Please design the pinion that drives a servo's output gear. It turns on a fixed, hardened 2 mm pin, ground to h6. Heights are in mm from the top of the gear below it on the same pin.

The output gear has 33 teeth of module 0.5, 20°, shift −0.2, its teeth thinned by 0.04 for backlash, at a centre distance of 11.1, and lies between 0.05 and 4.05. The reduction is 3:1. A wheel 2.4 thick is pressed onto the pinion's upper end and brings the drive. Its bore is 5.0 across, with 11 grooves out to 5.6. It must stay above 4.1 to clear another gear, and its own driver's teeth end at 6.9. A bush face at 7.15 is the upper stop; only the pinion may rub on it.

At stall the pinion carries 0.28 N m, with shocks, in lithium grease. 100,000 a year.

At a reduction of 3 the pinion has 11 teeth, and the 11.1 mm centre distance gives it a shift of +0.4, enough to avoid undercut.

Stall puts 280 / 2.75 = 102 N on the tooth. Over a 4 mm face at module 0.5 the root sees roughly 170 MPa, with shocks on top, so I use quenched and tempered 42CrMo4, turned, reamed and hobbed. The steel also runs directly on the hardened pin, in a 2.02 mm bore.

The full teeth are 4.4 mm long. That covers the output gear and lifts the wheel to 4.45, clear of its neighbour. Above them the same teeth are turned down to 5.62 mm over 2.5 mm, a 0.02 mm press in the wheel's grooves, so one hobbing pass cuts drive teeth and seat together.

The seat is 0.1 mm longer than the wheel is thick, which makes the pinion's end the thrust face. Total length is 6.9 mm.

The part in FreeCAD (millimetres):

```python
"""Large pinion, drawn upside down: z = 0 is its upper end, in the wheel; z = 6.9 is its lower end, 0.05 above the gear below."""

import FreeCAD as App
import Part
from FreeCAD import Vector
from math import acos, cos, pi, radians, sin, tan

STAGE_4 = dict(module=0.5, pinion=11)
PINION_SHIFT = 0.4


def pinion_of(stage):
    return dict(module=stage["module"], teeth=stage["pinion"], shift=PINION_SHIFT, backlash=0, pressure_angle=20)


def tip_d(gear):
    return gear["module"] * (gear["teeth"] + 2 + 2 * gear["shift"])


PIN_D = 2
GEAR_BORE, PRESS, LEAD_IN = PIN_D + 0.02, 0.02, 0.15
LARGE_SEAT_D, LARGE_SEAT_L, LARGE_FACE = 5.6, 2.5, 4.4  # the seat in the wheel, and the length of the full teeth


def polar(r, angle):
    return Vector(r * cos(angle), r * sin(angle), 0)


def tooth_angle(r, module, teeth, shift, backlash, pressure_angle):
    """Half the angle that one involute tooth spans at a radius."""
    alpha, pitch = radians(pressure_angle), module * teeth / 2
    roll = acos(min(pitch * cos(alpha) / r, 1))
    thickness = module * (pi / 2 + 2 * shift * tan(alpha)) - backlash
    return thickness / (2 * pitch) + tan(alpha) - alpha - tan(roll) + roll


def spline(points):
    curve = Part.BSplineCurve()
    curve.interpolate(points)
    return curve.toShape()


def tooth_outline(module, teeth, shift, backlash, pressure_angle):
    """All teeth of a spur gear, the first on +X; their tips run just past the turned blank."""
    alpha, pitch = radians(pressure_angle), module * teeth / 2
    base, root = pitch * cos(alpha), pitch - module * (1.25 - shift)
    top, foot = pitch + module * (1 + shift) + 0.01, max(base, root + 0.3 * module)

    def half(r):
        return tooth_angle(r, module, teeth, shift, backlash, pressure_angle)

    radii, edges = [foot + (top - foot) * (k / 4) ** 1.5 for k in range(5)], []
    for k in range(teeth):
        mid, step = 2 * pi * k / teeth, 2 * pi / teeth
        rising = [polar(r, mid - half(r)) for r in radii]
        falling = [polar(r, mid + half(r)) for r in reversed(radii)]
        gap = [falling[-1], polar(root, mid + step / 2), polar(foot, mid + step - half(foot))]
        edges += [spline(rising), Part.Arc(rising[-1], polar(top, mid), falling[0]).toShape(),
                  spline(falling), Part.Arc(*gap).toShape()]
    return Part.Face(Part.Wire(edges))


def turned(profile):
    """A solid of revolution about Z from (radius, z) corners."""
    points = [Vector(r, 0, z) for r, z in profile]
    face = Part.Face(Part.makePolygon(points + points[:1]))
    return face.revolve(Vector(0, 0, 0), Vector(0, 0, 1), 360)


def bore_profile(d, z0, z1, lead=LEAD_IN):
    """A bore with a lead-in at each end, from the top down."""
    return [(d / 2 + lead, z1), (d / 2, z1 - lead), (d / 2, z0 + lead), (d / 2 + lead, z0)]


def pinion_blank(stage, seat_d, seat_l, face):
    """One end is turned down to stub teeth, which press into the wheel's toothed bore."""
    seat, tip, top = (seat_d + PRESS) / 2, tip_d(pinion_of(stage)) / 2, seat_l + face
    return [(seat - 0.1, 0), (seat, 0.3), (seat, seat_l), (tip, seat_l), (tip, top - LEAD_IN), (tip - LEAD_IN, top)] + bore_profile(GEAR_BORE, 0, top, 0.1)


LARGE_PINION_L = LARGE_SEAT_L + LARGE_FACE
profile = pinion_blank(STAGE_4, LARGE_SEAT_D, LARGE_SEAT_L, LARGE_FACE)
gear = pinion_of(STAGE_4)

# Turn the blank by half a tooth, so that its seam falls in a gap
blank = turned(profile)
blank.rotate(Vector(0, 0, 0), Vector(0, 0, 1), 180 / gear["teeth"])
toothed = tooth_outline(**gear).extrude(Vector(0, 0, LARGE_PINION_L))

result = blank.common(toothed)
Part.show(result)
```
